Design the lever that steers a front wheel. Datum: the kingpin's axis at wheel-centre height; x outward, y rearward, z up.

- It joins the rear face of a steel knuckle at y = 22. That face runs from x = −22 to 22 and from z = −42 to 38.
- The tie rod's ball has its centre at x = −33, y = 100, z = 64. Its stud points down. The stud's collar seats 26 mm below the ball's centre; under it come 14 mm of straight 14 mm shank, then a thread for a nut.
- The wheel's rim turns about the x direction through the datum. Its inner edge, 99 mm in radius with a 4 mm round, starts at x = −7 and runs outward. Its lip, 113 to 116 mm in radius, reaches in to x = −13.

If one wheel jams, the tie rod pushes with 7.5 kN along x, either way. Make 40 a year, for outdoor use.

A flat lever is enough, since the stud's seat and the knuckle can share one level. I cut it by laser from 15 mm S355 plate, which welds well. The thickness suits the shank: 14 mm of it lie in the plate, so the nut still clamps.

The root is 34 mm wide. A jammed wheel bends it with 7,500 × 78 mm = 585 N m; with a section modulus of 15 × 34² / 6 = 2,890 mm³ that is about 200 MPa. The ball stands 33.5 mm above the plate's middle, so the root is twisted as well, but the total stays below the 355 MPa yield. That counts on a weld through the whole section, which fillets round a square end can't give: the knuckle leaves no room for one above it and only 2 mm at its outer side. So the end has a bevel of 7 mm at 45° on both faces, filled with full penetration. The 1 mm left between the bevels sets the arm against the knuckle.

The arm leaves the knuckle nearly straight and then cranks inboard, because the rim's edge is in the way of a direct line to the ball. Large radii ease the crank. Its top outer edge passes the turning rim by 3.5 mm. A crank 3 mm further out would leave only 1 mm, which the rim's run-out and the pull of the weld can use up. The stud's hole is drilled and reamed to 14 mm, with at least 8.2 mm of steel round it. The plate is symmetric through its thickness, so turned over it serves the other side.

The model, in FreeCAD:

```python
"""Steering arm. Its origin is on the plate's middle, 30.5 above the datum; KINGPIN_X and ARM_BALL count from the vehicle's origin, on the floor midway between the front wheels."""

import math
import FreeCAD as App
import Part
from FreeCAD import Vector

KINGPIN_X = 405
KNUCKLE = 44
BALL_SHANK = 14
ARM_BALL = (372, 100, 296)
ARM_T = 15
WELD_BEVEL = 7  # at 45 degrees, on both faces of the root's end


def rounded(points):
    """A polygon's face; a third number rounds that corner."""
    corners, edges = [], []
    for a, b, c in zip([points[-1], *points], points, [*points[1:], points[0]]):
        corner, radius = Vector(b[0], b[1], 0), b[2] if len(b) > 2 else 0
        if radius > 0:
            back, ahead = ((Vector(p[0], p[1], 0) - corner).normalize() for p in (a, c))
            half = back.getAngle(ahead) / 2
            reach = radius / math.tan(half)
            middle = (back + ahead).normalize() * (radius / math.sin(half) - radius)
            corners.append([corner + back * reach, corner + middle, corner + ahead * reach])
        else:
            corners.append([corner])
    for this, following in zip(corners, [*corners[1:], corners[0]]):
        if len(this) > 1:
            edges.append(Part.Arc(*this).toShape())
        if (following[0] - this[-1]).Length > 1e-6:
            edges.append(Part.LineSegment(this[-1], following[0]).toShape())
    return Part.Face(Part.Wire(edges))


x, y = ARM_BALL[0] - KINGPIN_X, ARM_BALL[1]
arm = rounded([(-14, KNUCKLE / 2), (20, KNUCKLE / 2), (10, 60, 20), (x + 3, y + 24, 15), (x - 23, y + 5, 15), (-17, 52, 20)]).extrude(Vector(0, 0, ARM_T))
arm.translate(Vector(0, 0, -ARM_T / 2))
arm = arm.cut(Part.makeCylinder(BALL_SHANK / 2, 2 * ARM_T, Vector(x, y, -ARM_T)))
root = [e for e in arm.Edges if abs(e.CenterOfMass.y - KNUCKLE / 2) < 1e-4 and abs(e.CenterOfMass.z) > 1]
arm = arm.makeChamfer(WELD_BEVEL, root)  # for a weld through the whole section

result = arm
Part.show(result)
```
